This core of a prosthetic elbow (150 a year) joins two arm plates, passing 15 N m, and houses a lift spring and gears. Along the elbow axis, in mm, the arms meet it at −22 (M2, radius 23.6, at 5/60/120/180/240/300°) and 20 (M2, radius 24.5, every 60° from 30°; 3 mm dowel at 120°). A Ø42.56 ring gear with Ø31 sleeve seats at 14 and a Ø42.56 brake ring at 18, on radius 18: M2 every 60° from 0° and every 120° from 30°, 3 mm pin at 210°. A Ø42.45 cup turns from −9.3 to 8.5; a Ø43.34 disc seats at −9.5. A Ø4 pin at radius 24.5, 330°, takes 560 N from a Ø17 idler below −13.75, whose cord leaves a Ø26 pulley. Radial M2 screws enter at 17.5 (180/240°) and −11.1 (5/120/300°). A Ø47.4 cable cassette spans 0.2 to 7.8.

Nearly everything here is round and shares one axis, so the drum is turned from 6061 aluminium, with a flange at each end from which the mill cuts the screw lugs.

The outside is 46 mm. That leaves 1.7 mm of wall round the 42.6 mm bore and 1.3 mm round the 43.4 mm mouth, whose shoulder seats the disc. A web 4 mm thick, from 14 to 18, separates ring gear and brake ring and takes the screws of both; its 31.2 mm bore passes the gear's sleeve.

The wall is too thin for threads, so M2 screws go into lugs of 5.4 mm. The idler's pin gets a 7 mm boss and is held over 5 mm. All lugs run into the wall with 2.6 mm radii, which a 5 mm cutter can follow. A window below −13.5 lets the idler in; one side of it runs parallel to the cord. A low band of 46.8 mm lies under the cassette.

The part in CadQuery (millimetres):

```python
"""Drum."""

import math
import cadquery as cq

LEAD = 0.3
DRUM_ENDS, DRUM_D, DRUM_BAND_D, DRUM_BORE, DRUM_MOUTH = (-22, 20), 46, 46.8, 42.6, 43.4
DRUM_BAND, DRUM_LUG_ENDS, WEB, WEB_BORE = (1.5, 7), (-8.5, 15), (14, 18), 31.2
LUG_R, FAR_LUG_R, LUG_D, PIN_LUG_D, LUG_THREAD, CUTTER_R = 24.5, 23.6, 5.4, 7, 5.5, 2.6
NEAR_LUGS, FAR_LUGS, COVER_LUGS, DOWEL_LUG, DISC_LUG = range(30, 360, 60), (5, *range(60, 360, 60)), (180, 240), 120, 120  # the first far lug stands aside for the cord
COVER_SCREW_STATION, WINDOW_FLOOR, PIN_HOLE_END = 17.5, -13.5, -7.8
WINDOW_HALF = 9.1
WINDOW_CLEAR = 1.7
NEEDLE_BEARING = (4, 8, 8)
WEB_SCREW_R, GEAR_SCREWS, BRAKE_SCREWS = 18, range(0, 360, 60), range(30, 360, 120)
CUP_STOP_R = 18
CUP_STOP_ANGLE = 210
DISC = (-12.7, -9.5)
FIRST_R = 13
SECOND_D = 17
SECOND_R = 7.6
PULLEY_ANGLE = 330
CORD_ANGLE = PULLEY_ANGLE - 270 - math.degrees(math.asin((FIRST_R - SECOND_R) / LUG_R))  # where it leaves the first pulley and meets the second
KEEPER = (-21.7, -7.9)
KEEPER_FOOT = -14.3
KEEPER_LUGS = (FAR_LUGS[-1], FAR_LUGS[0])
PRESS = 0.02


def polar(r, angle):
    return r * math.cos(math.radians(angle)), r * math.sin(math.radians(angle))


def circle_of(r, angles):
    return [polar(r, a) for a in angles]


MOUTH_LEAD = (DRUM_MOUTH - DRUM_BORE) / 4
DRUM_INSIDE = [
    (DRUM_MOUTH / 2 + LEAD, DRUM_ENDS[0]),
    (DRUM_MOUTH / 2, DRUM_ENDS[0] + LEAD),
    (DRUM_MOUTH / 2, DISC[1]),
    (DRUM_BORE / 2 + MOUTH_LEAD, DISC[1]),
    (DRUM_BORE / 2, DISC[1] + MOUTH_LEAD),
    (DRUM_BORE / 2, WEB[0]),
    (WEB_BORE / 2 + LEAD, WEB[0]),
    (WEB_BORE / 2, WEB[0] + LEAD),
    (WEB_BORE / 2, WEB[1] - LEAD),
    (WEB_BORE / 2 + LEAD, WEB[1]),
    (DRUM_BORE / 2, WEB[1]),
    (DRUM_BORE / 2, DRUM_ENDS[1] - LEAD),
    (DRUM_BORE / 2 + LEAD, DRUM_ENDS[1]),
]
PULLEY_AT, CUP_STOP_AT, DISC_SCREW_STATION = polar(LUG_R, PULLEY_ANGLE), polar(CUP_STOP_R, CUP_STOP_ANGLE), sum(DISC) / 2
KEEPER_SCREW_STATION = (KEEPER_FOOT + KEEPER[1]) / 2


def lugged(d, lugs, start, end):
    """A disc with lugs (angle, radius of the place, diameter), their inside corners rounded by the cutter."""
    reach = d / 2 + CUTTER_R
    flanks = []
    for angle, r, lug_d in sorted(lugs):
        arm = lug_d / 2 + CUTTER_R
        half = math.degrees(math.acos((r**2 + reach**2 - arm**2) / (2 * r * reach)))
        x, y = polar(r, angle)
        touches = [
            (x + (cx - x) * lug_d / 2 / arm, y + (cy - y) * lug_d / 2 / arm)
            for cx, cy in circle_of(reach, (angle - half, angle + half))
        ]
        flanks.append((angle - half, angle + half, touches))

    last = flanks[-1][1] - 360
    outline = cq.Workplane("XY", origin=(0, 0, start)).moveTo(*polar(d / 2, last))
    for a, b, (p, q) in flanks:
        outline = (
            outline.threePointArc(polar(d / 2, (last + a) / 2), polar(d / 2, a))
            .tangentArcPoint(p, relative=False)
            .tangentArcPoint(q, relative=False)
            .tangentArcPoint(polar(d / 2, b), relative=False)
        )
        last = b
    return outline.close().extrude(end - start)


def pulley_window():
    """The opening for the idler; one side runs parallel to the cord."""
    depth = WINDOW_FLOOR - DRUM_ENDS[0]
    beyond_cord = (
        cq.Workplane("XY")
        .box(30, 80, depth, centered=(False, True, False))
        .translate((FIRST_R + WINDOW_CLEAR, 0, DRUM_ENDS[0]))
        .rotate((0, 0, 0), (0, 0, 1), CORD_ANGLE)
    )
    return (
        cq.Workplane("XY")
        .box(SECOND_D, 30, depth, centered=False)
        .translate((LUG_R - SECOND_D / 2 - 1, -WINDOW_HALF, DRUM_ENDS[0]))
        .rotate((0, 0, 0), (0, 0, 1), PULLEY_ANGLE)
        .cut(beyond_cord)
    )


def holes(station, points, d, depth):
    """Drills along Z from that station; a negative depth goes down."""
    return cq.Workplane("XY", origin=(0, 0, station)).pushPoints(points).circle(d / 2).extrude(depth)


def radial(angle, r, station):
    """A screw hole from the outside of the drum inward."""
    return (
        cq.Workplane("YZ", origin=(r, 0, station))
        .circle(1)
        .extrude(-7)
        .rotate((0, 0, 0), (0, 0, 1), angle)
    )


far_lugs = [(a, FAR_LUG_R, LUG_D) for a in FAR_LUGS] + [(PULLEY_ANGLE, LUG_R, PIN_LUG_D)]
near_lugs = [(a, LUG_R, LUG_D) for a in (*NEAR_LUGS, *COVER_LUGS, DOWEL_LUG)]
inside = (
    cq.Workplane("XZ")
    .polyline([(0, DRUM_ENDS[0]), *DRUM_INSIDE, (0, DRUM_ENDS[1])])
    .close()
    .revolve(360, (0, 0, 0), (0, 1, 0))
)

drum = (
    cq.Workplane("XY", origin=(0, 0, DRUM_LUG_ENDS[0]))
    .circle(DRUM_D / 2)
    .extrude(DRUM_LUG_ENDS[1] - DRUM_LUG_ENDS[0])
    .union(holes(DRUM_BAND[0], [(0, 0)], DRUM_BAND_D, DRUM_BAND[1] - DRUM_BAND[0]))
    .union(lugged(DRUM_D, far_lugs, DRUM_ENDS[0], DRUM_LUG_ENDS[0]))
    .union(lugged(DRUM_D, near_lugs, DRUM_LUG_ENDS[1], DRUM_ENDS[1]))
    .cut(inside)
    .cut(pulley_window())
    .cut(holes(PIN_HOLE_END, [PULLEY_AT], NEEDLE_BEARING[0] - PRESS, -7))
    .cut(holes(DRUM_ENDS[0], circle_of(FAR_LUG_R, FAR_LUGS), 2, LUG_THREAD))
    .cut(holes(DRUM_ENDS[1], circle_of(LUG_R, NEAR_LUGS), 2, DRUM_LUG_ENDS[1] - DRUM_ENDS[1]))
    .cut(holes(DRUM_ENDS[1], [polar(LUG_R, DOWEL_LUG)], 3 - PRESS, DRUM_LUG_ENDS[1] - DRUM_ENDS[1]))
    .cut(holes(WEB[1], circle_of(WEB_SCREW_R, [*GEAR_SCREWS, *BRAKE_SCREWS]), 2, WEB[0] - WEB[1]))
    .cut(holes(WEB[1], [CUP_STOP_AT], 3 + PRESS, WEB[0] - WEB[1]))
)
for a in COVER_LUGS:
    drum = drum.cut(radial(a, LUG_R + 3, COVER_SCREW_STATION))
drum = drum.cut(radial(DISC_LUG, LUG_R + 3, DISC_SCREW_STATION))
for a in KEEPER_LUGS:
    drum = drum.cut(radial(a, LUG_R + 3, KEEPER_SCREW_STATION))

result = drum
```
